An oven chamber stands hot inside a cool cabinet, and the door's springs push it backward. One tie on each side must hold it to the cabinet's front frame, pass little heat, and let us set the chamber's depth beforehand and tighten it from the front.

Datums are the frame's front face and the chamber's side wall. The frame has a 9 mm hole, centred 61.5 mm out from the wall. Frame and backing plate together are 4.2 mm thick on one side of the oven and 9.2 mm on the other; one design should suit both. On the chamber, weld to the flat steel face of a stiffening hoop, 22 mm out from the wall and 163 to 185 mm behind the frame's face. In between, heaters stand up to 12 mm off the wall, another hoop 22 mm. Rock wool 70 mm thick covers it all.

The springs push with 510 N at most, shared by two ties. The wall reaches 330 °C, the frame 55 °C. The shut door leaves 13 mm in front of the frame. We need 4,000 a year.

Each tie holds 510 / 2 = 255 N, which is little, so heat decides the thickness. I use 5 mm rod of 304, a poor conductor. From hoop to frame about 156 mm lie free, and 16 W/m K x 19.6 mm² x 275 K / 156 mm gives 0.55 W. A 10 mm rod would lose four times as much.

The end has an M5 thread. On its section of 14.2 mm² the pull makes 18 MPa. The crank adds bending, which I want to test.

The hoop's face and the frame's hole lie at different distances from the wall. The rod therefore lies flat on the hoop for its weld, slants outward at 16° and runs straight through the frame. It passes over the heaters and stays inside the wool.

The thread is 24 mm long, from 6 mm in front of the frame to 18 mm behind. A nut on each side sets the chamber's depth, with either thickness of plate, so one part serves left and right. A plain M5 nut, 8 mm across flats and 9.2 mm over its corners, would find no proper seat round the 9 mm hole, so the rear nut has a flange of 11.8 mm and the front one sits on a 15 mm washer. Thread first, then two bends of 10 mm radius.

CAD program (CadQuery, mm):

```python
"""Chamber stay. Ties the rear hoop to the front frame against the door's springs; long and thin, it loses little heat. Origin: on the wall, at the frame."""

import math
import cadquery as cq

ROOM_W = 300
WALL = 2.5
SHELL_W = ROOM_W + 2 * WALL
RIB_H = 22
HOOP_YS = (44, 174)
STAY_D = 5
STAY_X = 214
STAY_SLANT = 16
STAY_BEND = 10
STAY_TIP = -6
STAY_LOW, STAY_HIGH, STAY_ROOT, STAY_KNEE = RIB_H + STAY_D / 2, STAY_X - SHELL_W / 2, HOOP_YS[1] + 11, HOOP_YS[1] - 18
STAY_WAY = [(STAY_ROOT, STAY_LOW), (STAY_KNEE, STAY_LOW), (STAY_KNEE - (STAY_HIGH - STAY_LOW) / math.tan(math.radians(STAY_SLANT)), STAY_HIGH), (STAY_TIP, STAY_HIGH)]  # y, height over the wall

root, knee, shoulder, tip = STAY_WAY
slant = math.radians(STAY_SLANT)
setback = STAY_BEND * math.tan(slant / 2)  # from a corner to where its bend begins
dy, dz = setback * math.cos(slant), setback * math.sin(slant)

way = (
    cq.Workplane("YZ")
    .moveTo(*root)
    .lineTo(knee[0] + setback, knee[1])
    .tangentArcPoint((knee[0] - dy, knee[1] + dz), relative=False)
    .lineTo(shoulder[0] + dy, shoulder[1] - dz)
    .tangentArcPoint((shoulder[0] - setback, shoulder[1]), relative=False)
    .lineTo(*tip)
)

# M5 end
result = cq.Workplane("XZ", origin=(0, STAY_ROOT, STAY_LOW)).circle(STAY_D / 2).sweep(way)
```
